A steel channel stands upside down over the steering gears of a sweeping robot and carries the steering motor. Both its ends are open, and each needs closing against grit and fingers.

- Channel: 4.76 mm steel, 220 wide inside, its ceiling 66.6 above the deck on which its feet are bolted. Its bends have an inside radius of 4.76.
- The larger gear comes within 7.5 mm of the front end's plane, inside the channel.
- The gears push the motor, and so the channel's top, sideways with up to 2.6 kN.
- The channel's feet must still sit flat on the deck, and the whole must come off as one unit.
- Quantity: 200 a year.

A flat plate on the outside of each end keeps clear of the gear and, once welded, braces the channel against the sideways push. I cut it by laser from 2.28 mm S235. Spread over its 224 mm width, even the whole 2.6 kN is only 5 MPa of shear.

The plate is 224 mm wide, so it overlaps each 4.76 mm wall by 2 mm and leaves 2.8 mm of the wall's edge outside it for a fillet weld. The top edge overlaps by 2 mm too. Corners of 7 mm follow the channel's upper bends at nearly the same overlap; at the feet they leave small gaps.

The lower edge stops 2 mm above the deck, so that neither plate nor weld lifts the feet. Alone, this slit and the gaps at the feet, which are up to 4 mm wide, keep fingers out but let grit in. So I close them with a 5 mm bead of sealant, pressed in once the channel is bolted down. It runs along the lower edge and round both lower corners, out to where the feet's bends meet the deck, 7.5 mm beyond the plate. It is cut when the channel comes off, and laid anew when it goes back. There are no holes or flanges. It is coated together with the channel.

The part in build123d (millimetres):

```python
"""Bridge end. Two of them close the bridge, the channel over the gears.

Drawn lying flat: x runs across the channel from its middle, y is the height above the road
(the deck's top is at 471.44), and z is the plate's thickness."""

from build123d import *

SHEET = 2.28
HEAVY = 7.94
BEAM = 63.5
BRIDGE_Z = 538
BRIDGE_HALF = 110
RAIL_Z = 400
RAIL_TOP = RAIL_Z + BEAM
DECK_Z = RAIL_TOP + HEAVY


def outline(corners):
    """A face through corners (x, y) or (x, y, radius)."""
    with BuildSketch() as sketch:
        with BuildLine():
            FilletPolyline([c[:2] for c in corners], radius=[c[2] if len(c) > 2 else 0 for c in corners], close=True)
        make_face()
    return sketch.sketch


def oblong(x0, y0, x1, y1, r=3):
    return [(x0, y0, r), (x1, y0, r), (x1, y1, r), (x0, y1, r)]


# The slit over the deck and the gaps at the feet are filled with sealant once the channel is bolted down
corners = oblong(-BRIDGE_HALF - 2, DECK_Z + 2, BRIDGE_HALF + 2, BRIDGE_Z + 2, 7)
t = SHEET
drilled = ()

with BuildPart() as part:
    with BuildSketch():
        add(outline(corners))
        for d, places in drilled:
            with Locations(*places):
                Circle(d / 2, mode=Mode.SUBTRACT)
    extrude(amount=t)

result = part.part
```
